Design the housing that carries a robot's drive wheel, so that the gearmotor carries no weight. Zero is the gearmotor's front face, on the wheel axis; distances run outward.

- Gearmotor: 25 mm pilot, 2 high; four M4 threads on a 35 mm circle, at 45° to the vertical. The screws come from the far side.
- Axle: head 20 mm across, from 4 to 23. Two M5 set screws at 9 and 18 are tightened from below.
- Bearings: two 12 × 28 × 8, with an 8 mm spacer between.
- Wheel: inner face at 56, tread middle at 74. A cover with screw heads, 6 mm in all, goes between housing and wheel.
- Above: a flat steel pad, 26 above the axis, with M6 threads at 56 (along the robot) × 30, centred at 24.

The ground is 48 below the axis; keep 20 clear. The wheel takes up to 300 N upward. Floors are mopped. Two per robot, 20 a year.

What matters most is that motor and axle share one line. The 25 mm pilot bore and the 28 mm bearing seat are therefore bored in one set-up, in a block milled from 6061-T6 bar. At 20 a year a casting would still need the same boring.

The block is 48 mm long: 24 mm for the axle head, then 24 mm for bearing, spacer and bearing. With the bearings' middles 16 mm apart, the outer one takes 300 × 46 / 16 = 863 N, or 3.9 MPa on its seat.

The body is 44 mm wide and reaches 22 mm below the axis, which leaves 26 mm to the ground. Ears 10 mm thick widen the top to 72 mm for the four M6 screws. The wheel levers the block about its outer edge: 300 × 26 / 39 = 200 N on the two inner screws.

Two 6 mm holes from below reach the set screws. The motor's screw circle leaves only 1.25 mm between its holes and the bearing seat, and 0.75 mm at the seat's chamfered mouth, which I accept.

CAD program (FreeCAD, mm):

```python
"""Bearing block."""

import math
import FreeCAD as App
import Part
from FreeCAD import Vector

EDGE = 0.5
FLOOR_Z = 82
WHEEL_D = 96
AXLE_Z = WHEEL_D / 2
PAD_T = 8
PAD_PITCH = (56, 30)
PAD_Z = FLOOR_Z - PAD_T
PAD_HOLES = [(i * PAD_PITCH[0] / 2, j * PAD_PITCH[1] / 2) for i in (-1, 1) for j in (-1, 1)]
MOTOR_PILOT = 25
MOTOR_PCD = 35
BLOCK_L = 48
BLOCK_W = 44
EAR_W = 72
EAR_T = 10
BLOCK_UP = PAD_Z - AXLE_Z
BEARING_D = 28
BEARING_W = 8
SPACER_L = 8
SEAT_Z = BLOCK_L - 2 * BEARING_W - SPACER_L
GRUB_Z = (9, 18)
ACCESS_D = 6
CLEAR = {2: 2.4, 2.5: 2.9, 3: 3.4, 4: 4.5, 5: 5.5, 6: 6.6, 8: 8.4}


def polar(r, angle):
    return r * math.cos(math.radians(angle)), r * math.sin(math.radians(angle))


def ring(r, angles):
    return [polar(r, a) for a in angles]


FOUR = (45, 135, 225, 315)


def bore(d, depth, at, along):
    """A cylinder from a point, in any direction."""
    return Part.makeCylinder(d / 2, depth, Vector(*at), Vector(*along))


def turned(profile):
    """Revolves a closed profile of (radius, z) about Z."""
    points = [Vector(r, 0, z) for r, z in profile]
    half = Part.Face(Part.makePolygon(points + points[:1]))
    return half.revolve(Vector(0, 0, 0), Vector(0, 0, 1), 360)


block = Part.makeBox(BLOCK_W, BLOCK_UP + BLOCK_W / 2, BLOCK_L, Vector(-BLOCK_W / 2, -BLOCK_W / 2, 0))
ears = Part.makeBox(EAR_W, EAR_T, BLOCK_L, Vector(-EAR_W / 2, BLOCK_UP - EAR_T, 0))
body = block.fuse(ears).removeSplitter()

for x, y in ring(MOTOR_PCD / 2, FOUR):
    body = body.cut(bore(CLEAR[4], BLOCK_L, (x, y, 0), (0, 0, 1)))
pilot, seat = MOTOR_PILOT / 2, BEARING_D / 2
body = body.cut(turned([(0, 0), (pilot + EDGE, 0), (pilot, EDGE), (pilot, SEAT_Z), (seat, SEAT_Z), (seat, BLOCK_L - EDGE), (seat + EDGE, BLOCK_L), (0, BLOCK_L)]))
for x, z in PAD_HOLES:
    body = body.cut(bore(CLEAR[6], EAR_T, (x, BLOCK_UP, BLOCK_L / 2 + z), (0, -1, 0)))
for z in GRUB_Z:
    body = body.cut(bore(ACCESS_D, BLOCK_W / 2, (0, 0, z), (0, -1, 0)))

result = body.removeSplitter()
Part.show(result)
```
